A fabric grass bag hangs from the plastic lid of its box by two of these strips, one on each side, and comes off for washing; that makes 100,000 a year. The lid's edge is a straight wall 2.5 mm thick with six windows, each 40 mm long and 8 mm high, 77 mm apart, their middles 8.5 mm above the edge. The bag's 1 mm cloth runs up inside the wall, with 1.6 mm between its outer face and the wall, and each strip carries up to 60 N downward, outdoors and wet.

The strip has to be sewn to cloth and yet snap onto a rigid wall. I make it a channel in PP, 434 mm long, that pushes over the lid's edge from below.

Its inner leg is 15.7 mm high, which leaves a broad band to sew the cloth to. The outer leg is only 7.7 mm high and keeps the channel from peeling off. Both are 1.4 mm thick, thin enough to sew and to spring, and the 2.85 mm gap takes the 2.5 mm wall.

Six barbs on the inner leg stand 0.9 mm proud and enter the windows. They slope on top, so they slide past the edge, and are flat below, where they carry about 10 N each.

Windows in the channel's floor let the mould's core reach the barbs from below, so no slide is needed. One part fits both sides.

CAD program (FreeCAD, mm):

```python
"""Bag strip. A channel that is sewn to the bag and pushed over the lid's edge; its barbs snap into the windows.

z = 0 is at the middle of the lid's windows, 8.5 mm above its edge, and y = 0 is the cloth's outer face.
"""

import math

import FreeCAD as App
import Part
from FreeCAD import Vector

PLAY = 0.2
STRIP_T = 2
LID_LAP = 17
CLIPS = 6
CLIP_PITCH = 77
CLIP_L = 40
STRIP_DRAFT = 0.55


STRIP_HALF, STRIP_FLOOR, STRIP_LEG, STRIP_GAP, BARB_Z = CLIPS * CLIP_PITCH / 2 - 14, -LID_LAP / 2 - PLAY, 1.4, 2.85, PLAY - 4


def tapered_box(length, width, height, taper, base):
    """A box standing on the point base, centred in x and y, its four sides drawing in by taper."""
    x, y = length / 2, width / 2
    inset = height * math.tan(math.radians(taper))
    # a wedge narrows along its y axis, so it is stood up
    box = Part.makeWedge(-x, 0, -y, -y + inset, -x + inset, x, height, y, y - inset, x - inset)
    box.rotate(Vector(0, 0, 0), Vector(1, 0, 0), 90)
    box.translate(base)
    return box


def band(y0, y1, start, end, taper=0):
    """A bar along the whole strip, from start to end, drawing in by taper."""
    return tapered_box(2 * STRIP_HALF, y1 - y0, end - start, taper, Vector(0, (y0 + y1) / 2, start))


def barb_shafts():  # windows in the strip's floor, under its barbs
    y0, y1 = STRIP_LEG - 0.1, STRIP_LEG + STRIP_GAP
    bottom = STRIP_FLOOR - 3
    height = BARB_Z - bottom
    spread = 2 * height * math.tan(math.radians(STRIP_DRAFT))  # they widen downward
    return [
        tapered_box(CLIP_L + spread, y1 - y0 + spread, height, STRIP_DRAFT, Vector(x, (y0 + y1) / 2, bottom))
        for x in clip_xs
    ]


clip_xs = [(i - (CLIPS - 1) / 2) * CLIP_PITCH for i in range(CLIPS)]

lip = STRIP_LEG + STRIP_GAP

barb_half = CLIP_L / 2 - PLAY
barb_points = [(1, BARB_Z), (STRIP_T + 0.3, BARB_Z), (STRIP_T + 0.3, -1), (1, -BARB_Z), (1, BARB_Z)]
barb_outline = Part.makePolygon([Vector(-barb_half, y, z) for y, z in barb_points])
barb = Part.Face(barb_outline).extrude(Vector(2 * barb_half, 0, 0))
barbs = [barb.translated(Vector(x, 0, 0)) for x in clip_xs]

strip = band(0, lip + STRIP_LEG, STRIP_FLOOR - STRIP_LEG, STRIP_FLOOR)
strip = strip.multiFuse(
    [
        band(0, STRIP_LEG, STRIP_FLOOR, 7, STRIP_DRAFT),
        band(lip, lip + STRIP_LEG, STRIP_FLOOR, -1, STRIP_DRAFT),
    ]
    + barbs
)
strip = strip.cut(barb_shafts()).removeSplitter()

result = strip
Part.show(result)
```
